This gear turns a quadcopter's rotor shaft and also passes the rotor's lift into its bearing. A nylon pinion drives it: 12 teeth, module 0.3, 20°, profile shifted out by 0.3 module and cut without backlash, 10.8 mm from the rotor's axis. Take the underside of the lower bush as zero and measure down. A washer 0.25 mm thick and 3.5 mm across comes first and needs 0.1 mm of play. The 1.5 mm shaft, knurled at its end, stops at 4.0 mm; the pinion's teeth span 1.5 to 4.3 mm; the housing's floor is at 4.7 mm. Nothing may turn outside a radius of 9.4 mm. The reduction is 5 to 1, peak torque 6 mN·m and lift about 0.5 N, all run dry. Plan for 800,000 pieces yearly.

Five times 12 gives 60 teeth. The centres are exactly the standard 10.8 mm, so this gear takes the opposite shift, minus 0.3 module, and comes out 18.4 mm across, inside the turning room. Its teeth are thinned by 0.1 mm for the backlash.

Acetal is light, slides well on nylon and needs no grease. The tooth force is 6 / 9 = 0.67 N. On a tooth 0.7 mm high and 0.54 mm thick at its root, that is 6 × 0.67 × 0.7 / (1.9 × 0.54²) = 5 MPa.

The hub rises to 3.65 mm, which is 4.0 less the washer and the play, so its top carries the lift while its lower face sits flush with the shaft's end. That full length also grips the knurl, in a bore of 1.47 mm with a lead-in on top.

Between hub and rim there is only a 1.2 mm web cut into six spokes 1.3 mm wide, since mass here has to be flown. The rim keeps 1.1 mm under the teeth.

CAD program (CadQuery, mm):

```python
"""Main gear.

Drawn upward from its lower face at z = 0, which lies 4.0 mm below the underside of the lower bush.
GEAR_Z and GEAR_HUB_TOP are heights above a zero 7.3 mm below that underside; only their difference counts here.
"""

import math
import cadquery as cq

DRAFT = 1.0
MODULE = 0.3
GEAR_TEETH = 60
SHIFT = 0.3
BACKLASH = 0.1
GEAR_Z = 3.3
GEAR_FACE = 1.9
GEAR_HUB_TOP = 6.95
SHAFT_D = 1.5
PRESS = 0.03


def slope(degrees):
    return math.tan(math.radians(degrees))


def polar(radius, degrees):
    return (radius * math.cos(math.radians(degrees)), radius * math.sin(math.radians(degrees)))


def turned(profile):
    """A body of revolution about the Z axis, from (radius, z)."""
    return cq.Workplane("XZ").polyline(profile).close().revolve(360, (0, 0, 0), (0, 1, 0))


def spur(teeth, shift, thinned):
    """An involute spur gear's outline at 20 degrees, with a tooth on +x."""
    pitch, pressure = MODULE * teeth / 2, math.radians(20)
    base, tip, root = pitch * math.cos(pressure), pitch + MODULE * (1 + shift), pitch - MODULE * (1.35 - shift)
    involute = lambda a: math.tan(a) - a
    thick = MODULE * (math.pi / 2 + 2 * shift * math.tan(pressure)) - thinned
    half = lambda r: math.degrees(thick / (2 * pitch) + involute(pressure) - involute(math.acos(min(base / r, 1))))
    middle = (root + tip) / 2
    outline = cq.Workplane("XY").moveTo(*polar(root, -half(root)))
    for k in range(teeth):
        at = 360 * k / teeth
        if k:
            outline = outline.lineTo(*polar(root, at - half(root)))
        outline = (
            outline.threePointArc(polar(middle, at - half(middle)), polar(tip, at - half(tip)))
            .lineTo(*polar(tip, at + half(tip)))
            .threePointArc(polar(middle, at + half(middle)), polar(root, at + half(root)))
        )
    return outline.close()


def make_main_gear():
    rim, hub, web, top = 7.4, 1.9, 1.2, GEAR_HUB_TOP - GEAR_Z
    gear = spur(GEAR_TEETH, -SHIFT, BACKLASH).extrude(GEAR_FACE)
    gear = gear.cut(turned([(0, web), (rim - (GEAR_FACE - web) * slope(2), web), (rim, GEAR_FACE), (0, GEAR_FACE)]))

    # six spokes
    windows = cq.Workplane("XY").circle(rim - 0.3).circle(hub + 0.7).extrude(web)
    bar = cq.Workplane("XY").rect(2 * rim, 1.3).extrude(web)
    for angle in (0, 60, 120):
        windows = windows.cut(bar.rotate((0, 0, 0), (0, 0, 1), angle))
    gear = gear.cut(windows)

    gear = gear.union(turned([(0, web), (hub, web), (hub - (top - web) * slope(DRAFT), top), (0, top)]))
    r = (SHAFT_D - PRESS) / 2
    return gear.cut(turned([(0, 0), (r, 0), (r, top - 0.2), (r + 0.2, top), (0, top)]))


result = make_main_gear()
```
